On the side of our cart a thin pole holds a bag of saline. This bracket carries the pole and must let it out again for cleaning.

Measure from the point on the cover's outer face midway between the two fixing screws.
- The screws are M4 x 35, level, 19 mm apart. They pass the bracket and a 4 mm plastic cover, and thread into a 4 mm steel flange directly behind.
- The pole is upright Ø5 stainless rod. Its bag of up to 1 kg hangs 70 mm to one side.
- A rail runs along the cart 236 mm above the screws and stands 6.7 mm out from the cover's face. The pole has to pass in front of it.

Saline will drip here. Quantity: 30 a year.

A block with a few straight holes is enough, so I saw it from 6061 flat bar and drill it in a jig. It is 30 mm wide, 25 mm deep and 50 mm high.

The pole stands 16 mm from the cover, which leaves 6.8 mm between rod and rail. It sits in a blind Ø5.2 hole, 45 mm deep, on a 5 mm floor. The bag tilts it with 9.81 × 0.07 = 0.7 N m, and over that depth the side forces are only some tens of newtons. One M4 set screw from the front, 12 mm below the top, holds the rod and releases it for cleaning.

Without a drain the pole's hole would be a cup: saline runs down the rod into it and couldn't get out. Between stainless steel and bare aluminium it corrodes the block, and rod and set screw can seize. So I drill a Ø3 drain 8 mm deep from below, 3 mm in front of the hole's axis: it runs up past the floor, and 2 mm of its width stays clear of the rod, whose end would cover a drain on the axis. The 0.1 mm gap round the rod still holds a film of saline. I therefore have the block anodised once all holes are drilled and tapped, and the hole is to be rinsed whenever the pole is out for cleaning.

The two fixing holes sit 12 mm above the lower edge, with 4.6 mm of metal between each and the pole's hole. Through 25 mm of block and the cover, the screws still reach 6 mm, enough to fill the flange's thread.

CAD program (build123d, mm):

```python
"""Hanger bracket. The origin is the middle of its lower edge on the cover, 12 below the brief's datum; Z points up, and -Y away from the cover."""

from typing import NamedTuple
from build123d import *

DECK_LENGTH = 545
DECK_WIDTH = 470
HANGER_D = 5
HANGER_AT = 33
HANGER_OUT = 16
BRACKET = (30, 25, 50)
BRACKET_AT = 588
BRACKET_SCREWS = 19
BRACKET_HOLE = 45
BRACKET_DRAIN = (3, 8, 3)  # diameter, depth from below, and distance in front of the pole's axis, so that the rod doesn't cover it
SHELL_OUT = 5
SHELL_THICK = 4
SHELF_FLANGE = 30
SHELF_HEIGHTS = (160, 620)
FLIP, TO_X = Rot(180, 0, 0), Rot(0, 90, 0)
DOWN = (Align.CENTER, Align.CENTER, Align.MAX)
CLEAR = {2.5: 2.9, 3: 3.4, 4: 4.5, 5: 5.5, 6: 6.6, 8: 8.5}


class Holes(NamedTuple):
    """Like holes. Each runs down the Z of its place; kind is drill, tap or ream; sink is a countersink's diameter, bore a counterbore's diameter and depth."""
    at: list
    d: float
    depth: float
    kind: str = "drill"
    sink: float = 0
    bore: tuple = ()
    blind: bool = False


def cut(*patterns):
    """Cuts patterns of holes in the piece being built."""
    for holes in patterns:
        over = 1.04 if holes.sink else 0.5
        with Locations(*[at * Pos(0, 0, over) for at in holes.at]):
            Cylinder(holes.d / 2, holes.depth + over, align=DOWN, mode=Mode.SUBTRACT)
            if holes.sink:
                Cone(holes.d / 2, holes.sink / 2 + over, (holes.sink - holes.d) / 2 + over, align=DOWN, mode=Mode.SUBTRACT)
            if holes.bore:
                Cylinder(holes.bore[0] / 2, holes.bore[1] + over, align=DOWN, mode=Mode.SUBTRACT)


def block(x0, x1, y0, y1, z0, z1, at=Location(), mode=Mode.ADD):
    with Locations(at * Pos(x0, y0, z0)):
        Box(x1 - x0, y1 - y0, z1 - z0, align=Align.MIN, mode=mode)


SIDES = [Rot(0, 0, 90 * k) * Pos((DECK_WIDTH if k % 2 else DECK_LENGTH) / 2, 0, 0) for k in range(4)]  # rear, far, front, near; X points out
SHELL_SCREW_DROP = SHELF_FLANGE - 10


def shell_screw_place(side, along, out, z):
    return SIDES[side] * Pos(SHELL_OUT + out, along, z - SHELL_SCREW_DROP) * TO_X


def bracket_screw_places(out, z):
    return [shell_screw_place(3, HANGER_AT + side * BRACKET_SCREWS / 2, out, z) for side in (-1, 1)]


NEAR_FACE = Plane((0, -DECK_WIDTH / 2 - SHELL_OUT - SHELL_THICK, 0), x_dir=(1, 0, 0), z_dir=(0, -1, 0)).location
HANGER = Pos(HANGER_AT, NEAR_FACE.position.Y, BRACKET_AT)  # the middle of the bracket's lower edge on the shell
HANGER_FOOT, HANGER_SCREW = Pos(0, -HANGER_OUT, BRACKET[2] - BRACKET_HOLE), Pos(0, -HANGER_OUT, BRACKET[2] - 12) * Rot(90, 0, 0)


def hanger_bracket_holes():
    return [Holes([HANGER.inverse() * at for at in bracket_screw_places(SHELL_THICK + BRACKET[1], SHELF_HEIGHTS[1])], CLEAR[4], BRACKET[1]),
            Holes([HANGER_FOOT * Pos(0, 0, BRACKET_HOLE)], HANGER_D + 0.2, BRACKET_HOLE, blind=True),
            Holes([HANGER_SCREW * Pos(0, 0, BRACKET[1] - HANGER_OUT)], 4, BRACKET[1] - HANGER_OUT - HANGER_D / 2 + 0.5, "tap"),
            Holes([Pos(0, -HANGER_OUT - BRACKET_DRAIN[2], 0) * FLIP], *BRACKET_DRAIN[:2], blind=True)]


# Anodised once all holes are drilled and tapped
with BuildPart() as part:
    block(-BRACKET[0] / 2, BRACKET[0] / 2, -BRACKET[1], 0, 0, BRACKET[2])
    cut(*hanger_bracket_holes())

result = part.part
```
